Design the disc of a stump cutter, 690 mm over its tooth tips, which turns at 1,200 rpm with peaks of 570 N m.

- Gearbox flange: 90 mm spigot, eight M16 bolts on a 200 mm circle.
- 12 rim teeth in six pairs and 32 face teeth in sixteen pairs. The two shanks of a pair are M16, 40 mm apart, one from each side.
- Each tooth sits in a holder 84 x 44 mm. Under the tooth it is 15 mm thick, under the opposite tooth's nut 6 mm. Shanks are 70 mm long, nuts 16.4 mm high.
- Rim teeth cut 39 mm outside the line through their shanks. Their backs wrap the rim 25.5 mm outside that line.
- A 30 mm pin, 225 mm from the axis, locks the disc.
- Stones, soil, shock.
- 120 a year.

The shank sets the thickness: 70 - 15 - 6 - 16.4 leaves 32.6 mm for the disc. I take 30 mm plate in S355, which is tough under shock; the teeth and holders do the wearing.

The rim pairs sit on a 304 mm radius, which puts their edges on the 690 mm circle. The disc's own radius is 328 mm, 1.5 mm inside the teeth's backs. The face pairs lie radially, at 283, 265 and 200 mm, so their shanks cover six circles.

Six windows between the face teeth take out about 5 kg of turning mass. Two opposite 32 mm holes take the lock pin, so half a turn always finds one.

The laser cuts the outline and windows. The 90 mm bore is then machined, because it centres the disc, and a jig on that bore drills the 44 shank holes and the flange holes.

The part in FreeCAD (millimetres):

```python
"""Disc."""

import math

import FreeCAD as App
import Part
from FreeCAD import Vector

CLEAR = {4: 4.5, 6: 6.6, 8: 9, 10: 11, 12: 13.5, 16: 17.5}  # clearance holes
DISC_R = 328
DISC_T = 30
DISC_BORE = 90
DISC_BOLT_R = 100
DISC_BOLTS = 8
WINDOWS, WINDOW = 6, [(279, -52, 12), (279, 52, 12), (200, 0, 20)]
LOCK_R, LOCK_D, LOCK_ANGLES = 225, 32, (90, 270)  # for the pin that locks the disc while teeth are changed
POCKET_STEP = 20
TOOTH_D = 16
LEAD_R = 304
SIDE_POCKETS = [(r, 360 / WINDOWS * k + a) for k in range(WINDOWS) for r, a in ((283, 17), (265, 43))] + [(200, a) for a in (30, 150, 210, 330)]


def outline(corners, z):
    """A closed outline through corners (x, y, radius)."""
    points = [Vector(x, y, z) for x, y, r in corners]
    ends, edges = [], []
    for k, p in enumerate(points):
        r = corners[k][2]
        back = (points[k - 1] - p).normalize()
        on = (points[(k + 1) % len(points)] - p).normalize()
        half = back.getAngle(on) / 2
        middle = (back + on).normalize()
        ends.append((p + back * (r / math.tan(half)), p + middle * (r / math.sin(half) - r), p + on * (r / math.tan(half))))
    for k, end in enumerate(ends):
        edges.append(Part.LineSegment(ends[k - 1][2], end[0]).toShape())
        edges.append(Part.Arc(*end).toShape())
    return Part.Face(Part.Wire(edges))


def holes(spots, d):
    """Round holes of one size."""
    return [Part.makeCylinder(d / 2, DISC_T, Vector(x, y, -DISC_T / 2)) for x, y in spots]


def circle(r, count, start=0.0):
    return [polar(r, start + 360 * k / count) for k in range(count)]


def polar(r, angle):
    return r * math.cos(math.radians(angle)), r * math.sin(math.radians(angle))


def tooth_spots():
    """Each tooth goes through its own pocket and the disc to a nut in the other."""
    # The lead pairs lie along the rim, the side pairs along the radius
    lead_r = math.hypot(LEAD_R, POCKET_STEP)
    lead_angle = math.degrees(math.atan2(POCKET_STEP, LEAD_R))
    spots = []
    for side in (1, -1):
        spots += circle(lead_r, WINDOWS, side * lead_angle)
        spots += [polar(r + side * POCKET_STEP, a) for r, a in SIDE_POCKETS]
    return spots


disc = Part.makeCylinder(DISC_R, DISC_T, Vector(0, 0, -DISC_T / 2))

window = outline(WINDOW, -DISC_T / 2).extrude(Vector(0, 0, DISC_T))
cuts = [window.rotated(Vector(0, 0, 0), Vector(0, 0, 1), 360 * k / WINDOWS) for k in range(WINDOWS)]
cuts += holes([(0, 0)], DISC_BORE)
cuts += holes([polar(LOCK_R, a) for a in LOCK_ANGLES], LOCK_D)
cuts += holes(circle(DISC_BOLT_R, DISC_BOLTS), CLEAR[16])
cuts += holes(tooth_spots(), TOOTH_D + 0.5)

result = disc.cut(cuts)
Part.show(result)
```
